One shaft joins a drone motor's rotor, its bearings and the propeller. Heights in mm above the motor's mounting face:

- 2.5 to 7.5 and 9.5 to 14.5: two ball bearings, 5 mm bore, inner rings 6.9 mm outside. The inner rings must be free to slide, for preload.
- Below 2.5: an O-ring of 1.2 mm cord, squeezed against the lower bearing by a washer and an M3 screw in the shaft's end.
- 16 to 19.8: the rotor's hub, bore 5.47 mm. It must not slip while the propeller's lock nut is turned.
- 20 to 27.5: propeller, 5.1 mm bore.
- Above it: an M5 lock nut, 5.6 mm high, with its nylon ring at the top.

Thrust is 25 N upward, torque 0.31 N m, speed 21,500 rpm. The craft crashes now and then, and each gram is felt. Forty thousand a year.

Sliding bearings and a press fit on one axis call for ground seats. The shaft is 420 stainless, turned from both ends, hardened, and ground in one holding.

The journal is 4.995 mm, so the inner rings slide. A 6.8 mm collar, 1.5 mm high, rests on the upper inner ring alone and sets the rotor's height. Above it the rotor's seat is 5.5 mm, larger than the M5 thread, so the thread passes through the hub without scraping it.

The lower end stops 0.9 mm below the bearing. The washer seats on it, and the O-ring's squeeze is set by length, not by feel. The thread runs to 34 mm, 0.9 mm past the nut, so the nylon ring grips fully.

Holes from both ends save weight: 2.5 mm from below, 2 mm from above. They stop short of each other, leaving the shaft solid under the thread's 3.9 mm relief, its smallest outside diameter.

The part in FreeCAD (millimetres):

```python
"""Shaft."""

import math
import FreeCAD as App
import Part
from FreeCAD import Vector

M3 = 3
M3_CORE = 2.5
TOWER_H = 14.5
BEARING_ID = 5
BEARING_W = 5
SHOULDER_H = 2
JOURNAL_D = 4.995
Z_UPPER_BEARING = TOWER_H - BEARING_W
Z_LOWER_BEARING = Z_UPPER_BEARING - SHOULDER_H - BEARING_W
Z_COLLAR = 16
Z_PROP = 20
DISH_DEPTH = 0.2
EDGE = 0.3
ORING_ROOM = 0.9
Z_SHAFT, SHAFT_TOP, COLLAR_D = Z_LOWER_BEARING - ORING_ROOM, 34, 6.8
BELL_SEAT_D, Z_BELL_SEAT = 5.5, Z_PROP - DISH_DEPTH  # the thread passes freely through the bell's bore
RELIEF_D = 3.9
RELIEF_W = 1.5
Z_RELIEF = 23.5
SHAFT_END = 0.5
SHAFT_THREAD, SHAFT_DRILL, HOLLOW_D, HOLLOW_DEPTH = 7, 18, 2, 7  # hollow from both ends; solid under the thread's relief


def section(corners):
    """Half section (radius, z) of a round piece."""
    points = [Vector(x, 0, z) for x, z in corners]
    return Part.Face(Part.makePolygon(points + points[:1]))


r, seat, end = BEARING_ID / 2, BELL_SEAT_D / 2, SHAFT_END
outside = [(r - EDGE, Z_SHAFT), (JOURNAL_D / 2, Z_SHAFT + EDGE), (JOURNAL_D / 2, TOWER_H), (COLLAR_D / 2, TOWER_H), (COLLAR_D / 2, Z_COLLAR), (seat, Z_COLLAR), (seat, Z_BELL_SEAT - seat + r), (r, Z_BELL_SEAT), (r, Z_RELIEF - EDGE), (r - EDGE, Z_RELIEF), (RELIEF_D / 2, Z_RELIEF), (RELIEF_D / 2, Z_RELIEF + RELIEF_W), (r, Z_RELIEF + RELIEF_W), (r, SHAFT_TOP - end), (r - end, SHAFT_TOP)]
point = math.tan(math.radians(31)) / 2  # height of a drill's point, by its diameter
hollow = [(HOLLOW_D / 2, SHAFT_TOP), (HOLLOW_D / 2, SHAFT_TOP - HOLLOW_DEPTH), (0, SHAFT_TOP - HOLLOW_DEPTH - point * HOLLOW_D)]
tapped = [(0, Z_SHAFT + SHAFT_DRILL + point * M3_CORE), (M3_CORE / 2, Z_SHAFT + SHAFT_DRILL), (M3_CORE / 2, Z_SHAFT + SHAFT_THREAD), (M3 / 2, Z_SHAFT + SHAFT_THREAD), (M3 / 2, Z_SHAFT)]
shaft = section(outside + hollow + tapped).revolve(Vector(0, 0, 0), Vector(0, 0, 1), 360)

result = shaft
Part.show(result)
```
